We need 40 right-hand side plates a year for a small crane trolley. Heights are from the runway's top, lengths from the hoist cord's line, rearward positive. Two 6 mm axles cross at −36 and +52, both 54 mm up, each in a flanged bearing of 13 mm diameter and 5 mm width that goes in from outside. The wheels run outside the plate, 12 mm in radius over their ribs, and the plate's ends must trip limit levers, whose tips touch them 80 up, just before the ribs reach the end buffers. A worm gear motor mounts outside, shaft at 10.6 and 84 up, boss 10 mm, with four M3 screws at 2.6 and 35.6, 75 and 93 up. A floor plate inside takes M3 screws at 6 and 36, 44 up. A key must reach an M3 adjusting screw at 10.6, 52 up. A girder, top at 44, passes 7 mm outside the plate's inner face. The hoist stalls at 67 N, shared with a second plate, and at 0.7 N m. It works indoors.

Axles, drum and motor all take their position from this plate, so its holes are milled in one clamping from 6061. It is 5 mm thick, the width of a bearing. That leaves 2 mm to the girder.

The floor's screws sit right beside the girder's top edge, where a 3 mm cap head would not fit, so they are countersunk. The bearing seats are 12.99 mm with a 0.3 mm lead-in on the outside.

The plate runs from −48 to +64, which is 12 mm beyond each axle. Its ends are therefore level with the wheel ribs and work the levers at the right moment. It stands from 40 to 100 mm up, with the upper corners cut away above 84 mm in front and 92 mm behind, which leaves the ends straight where the levers touch.

The motor's boss has an 11 mm hole with room around it. The four screws lie 18.8 mm from the middle of their pattern, so the stall torque puts about 9 N on each. The shaft also carries half the cord's pull, 33.5 N, 8.5 mm in front of that middle. This adds 8.4 N straight down and 0.28 N m in the same sense as the torque, so the front two screws take about 21 N each, which is little for M3. A 3.4 mm hole lets the key through.

The part in CadQuery (millimetres):

```python
"""Right cheek."""

import cadquery as cq

GRID = 20
CLEAR = {2: 2.4, 3: 3.4, 4: 4.5, 5: 5.5, 8: 9}  # clearance holes, ISO 273 medium
TRUCK_Z = 24
GIRDER_TOP = TRUCK_Z + GRID
BEARING_D = 13
SEAT_D = BEARING_D - 0.01
RIB_H = 2
ROLLER_D = 20
AXLE_Y = (-36, 52)
AXLE_Z = GIRDER_TOP + ROLLER_D / 2
CHEEK_T = 5
CHEEK_Z = (40, 100)
CHEEK_CUT = 16
CHEEK_Y = (AXLE_Y[0] - ROLLER_D / 2 - RIB_H, AXLE_Y[1] + ROLLER_D / 2 + RIB_H)
CORD_D = 1.2
DRUM_D = 20
DRUM_AT = ((DRUM_D + CORD_D) / 2, 84)
WORM_FIX, WORM_BOSS = [(x, y) for x in (-25, 8) for y in (-9, 9)], 10  # 46 x 32 worm gearbox: four M3 holes, 33 x 18
BASE_T = 8
BASE_FIX = (6, 36)
BASE_Z = CHEEK_Z[0] + BASE_T / 2
TRIP_Z = 52


def spots(centre, offsets):
    return [(centre[0] + x, centre[1] + y) for x, y in offsets]


LEAD_IN = 0.3
SINK_HEAD = {3: 6.72, 5: 11.2}  # countersinks for ISO 10642 heads

CHEEK_OUTLINE = [(CHEEK_Y[0], CHEEK_Z[0]), (CHEEK_Y[1], CHEEK_Z[0]), (CHEEK_Y[1], CHEEK_Z[1] - CHEEK_CUT / 2),
                 (CHEEK_Y[1] - CHEEK_CUT / 2, CHEEK_Z[1]), (CHEEK_Y[0] + 2 * CHEEK_CUT, CHEEK_Z[1]), (CHEEK_Y[0], CHEEK_Z[1] - CHEEK_CUT)]
AXLE_SEATS = [(y, AXLE_Z, SEAT_D) for y in AXLE_Y]
TRIP_AT = (DRUM_AT[0], TRIP_Z)  # a key reaches the trip screw through the right cheek
SEATS = AXLE_SEATS + [(*DRUM_AT, WORM_BOSS + 1)]
CLEAR_AT = spots(DRUM_AT, [(-x, y) for x, y in WORM_FIX]) + [TRIP_AT]


def make_right_cheek():
    """A side plate of the trolley, lying flat: x runs rearward from the cord's line, y up from the runway's top; z = 0 is its inner face."""
    plate = (
        cq.Workplane("XY")
        .polyline(CHEEK_OUTLINE).close()
        .pushPoints(CLEAR_AT).circle(CLEAR[3] / 2)
        .extrude(CHEEK_T)
        .faces(">Z").workplane(origin=(0, 0, CHEEK_T))
    )
    # reamed bores, each with a lead-in at its mouth
    for x, y, d in SEATS:
        plate = plate.pushPoints([(x, y)]).cskHole(d, d + 2 * LEAD_IN, 90)
    return plate.pushPoints([(y, BASE_Z) for y in BASE_FIX]).cskHole(CLEAR[3], SINK_HEAD[3], 90)


result = make_right_cheek()
```
